This plate is the floor of a quadcopter's centre bay. Arms, landing gear, battery carrier and flight controller all fasten to it with M3 screws. Positions are from its centre, with the arms at 0, 90, 180 and 270 degrees.

- Arm roots, on top: screws 53 and 68.5 mm out along each arm, 10.5 mm either side of its axis.
- Two leg sockets, below: centred 43 mm out, midway between arms. Screws 28 mm apart along the skids and 26 mm across.
- Battery posts: 105 x 55 mm, long side along the skids.
- Controller: 30.5 mm square, sides along the skids.
- A cable bundle of about 10 mm passes the centre.
- Each arm pulls outward with 120 N. A side landing puts 3.5 N·m into one socket.
- Propeller tips pass 98 mm from the centre.
- Outdoor use, as light as possible; 3,000 a year.

The arm loads lie in the plane of the plate, where thin carbon sheet is strong: 120 N over four M3 screws in 1.5 mm sheet is 120 / (4 × 3 × 1.5) = 7 MPa of bearing pressure. So the plate is 1.5 mm carbon-epoxy twill, drilled and routed from one side in one set-up.

A 124 mm disc holds the socket and post holes. A full disc out to the outer arm screws would add area that carries nothing, so four lobes reach out to 73.5 mm instead, well inside the propeller tips. Blends of 6 mm lead the pull from lobe to disc without a sharp notch.

All 32 screw holes are 3.4 mm, so one drill makes them. The middle has a 12 mm hole for the cables.

The side landing bends the plate round the sockets, and that is its weak place. It needs a load test before release.

The model, in FreeCAD:

```python
"""Lower plate."""

import math
import FreeCAD as App
import Part
from FreeCAD import Vector

ARM_ANGLES = (0, 90, 180, 270)
LEG_HEADINGS = (-45, 135)  # the way the skids lie, midway between the arms
SIDES = (1, -1)
CLEAR_D = 3.4
PLATE_T = 1.5
DISC_R = 62
FLARE_Y, NECK_X, NECK_Y = 20.5, 66, 14.5
LOWER_LOBE = (73.5, 14)
CORNER_R, BLEND_R = 1, 6
CABLE_HOLE_D = 12
STACK_PITCH = 30.5  # the standard M3 square of flight controllers and distribution boards
BLOCK_SCREW_XS, BLOCK_SCREW_Y = (53, 68.5), 10.5
LEG_Y = 43
FLANGE_PITCH = (28, 26)
POST_PITCH = (105, 55)


def corners(pitch):
    """The four corners of a centred rectangle."""
    return [(i * pitch[0] / 2, j * pitch[1] / 2) for i in SIDES for j in SIDES]


def turned(points, angles):
    """Copies of points, turned about the origin by each angle."""
    return [App.Rotation(Vector(0, 0, 1), a).multVec(Vector(x, y, 0)) for a in angles for x, y in points]


def both_sides(half):
    """An outline from its half on the +y side."""
    return [*half, *((x, -y) for x, y in reversed(half))]


BLOCK_SCREWS = [(x, s * BLOCK_SCREW_Y) for x in BLOCK_SCREW_XS for s in SIDES]
BLOCK_HOLES = turned(BLOCK_SCREWS, ARM_ANGLES)
SOCKET_HOLES = turned([(x, LEG_Y + y) for x, y in corners(FLANGE_PITCH)], LEG_HEADINGS)
POST_HOLES = turned(corners(POST_PITCH), LEG_HEADINGS[:1])
STACK_HOLES = turned(corners((STACK_PITCH, STACK_PITCH)), LEG_HEADINGS[:1])


def lobed_plate(lobe):
    """A disc with a lobe under each arm root."""
    flare = (math.sqrt(DISC_R**2 - FLARE_Y**2), FLARE_Y)
    middle = (DISC_R / math.sqrt(2), DISC_R / math.sqrt(2))  # of the rim between two lobes
    lobe_points = both_sides([flare, (NECK_X, NECK_Y), lobe])[::-1]  # anticlockwise, like the rim
    edges = []
    for angle in ARM_ANGLES:
        points = turned(lobe_points, [angle])
        edges += [Part.LineSegment(a, b).toShape() for a, b in zip(points, points[1:])]
        edges.append(Part.Arc(*turned([flare, middle, flare[::-1]], [angle])).toShape())
    solid = Part.Face(Part.Wire(edges)).extrude(Vector(0, 0, PLATE_T))

    def upright(shape):
        return [e for e in shape.Edges if e.BoundBox.ZLength > PLATE_T / 2]

    def reach(e):
        return math.hypot(e.CenterOfMass.x, e.CenterOfMass.y)

    solid = solid.makeFillet(CORNER_R, [e for e in upright(solid) if reach(e) > lobe[0]])
    return solid.makeFillet(BLEND_R, [e for e in upright(solid) if reach(e) < lobe[0] - 2 * CORNER_R])


plate = lobed_plate(LOWER_LOBE)
holes = [Part.makeCylinder(CABLE_HOLE_D / 2, PLATE_T)]
for p in BLOCK_HOLES + SOCKET_HOLES + POST_HOLES + STACK_HOLES:
    holes.append(Part.makeCylinder(CLEAR_D / 2, PLATE_T, p))

result = plate.cut(holes)
Part.show(result)
```
